- Shuts an action camera into its frame from behind.
- Datum: the camera's middle, seen from the rear, in mm.
- Frame: rear face 68.6 x 51.6 with 4 mm corners and pilot holes at (±31, ±22.5) for 2.2 x 6.5 tapping screws.
- Camera: 62 x 45, its back 1.35 in front of that face. Its lens sits 14 to the right of the middle. It gives off 2 W.
- Two foam strips, 4 x 26 and 2 thick, stick to this part at x ±28.5 and keep the camera from rattling.
- If a rock hits the lens, up to 50 N comes through the strips.
- It may come off a few times a year. 10 made yearly.

The door is a flat ring. I print it lying flat in PA12, which costs little at ten a year and can be built together with other nylon pieces.

Its outline follows the frame's rear face. An opening of 52 x 35 mm lets the camera's 2 W out and saves weight; the rim left at each side is 8.3 mm wide, enough to carry a foam strip. The 2 mm foam is squeezed by 0.65 mm, so the camera is always pressed forward.

The thickness is 3 mm, which leaves the screws 3.5 mm of grip in the frame. A knock on the lens sets it. The lens sits 14 mm off the middle, so the nearer side rim takes 37 of the 50 N. Spread over the strip's 26 mm between screws 45 mm apart, that gives about 24 MPa in bending, half the 48 MPa of sintered PA12. A door of 1.8 mm would give the screws 4.7 mm of grip, but its rim would see 67 MPa and could break. The screwed corners help, but a knock test has to confirm it. The 2.5 mm holes clear the screws.

CAD program (build123d, mm):

```python
"""Camera door. Shuts the camera in its frame"""

from build123d import *

SMALL_CLEAR = 2.5
CAMERA_SIZE = (62, 45)
CAMERA_Z = -40
FRAME_WALL = 3
FRAME_PLAY = 0.3
DOOR_T = 3  # the side rims take a knock on the lens
FRAME_SIZE = tuple(v + 2 * (FRAME_WALL + FRAME_PLAY) for v in CAMERA_SIZE)
DOOR_SCREWS = [(x, CAMERA_Z + z) for x in (31, -31) for z in (22.5, -22.5)]


def shifted(points, x=0, y=0):
    return [(a + x, b + y) for a, b in points]


with BuildPart() as door:
    with BuildSketch():
        RectangleRounded(*FRAME_SIZE, 4)
        RectangleRounded(CAMERA_SIZE[0] - 10, CAMERA_SIZE[1] - 10, 4, mode=Mode.SUBTRACT)
    extrude(amount=DOOR_T)
    with Locations(shifted(DOOR_SCREWS, y=-CAMERA_Z)):
        Hole(SMALL_CLEAR / 2)

result = door.part
```
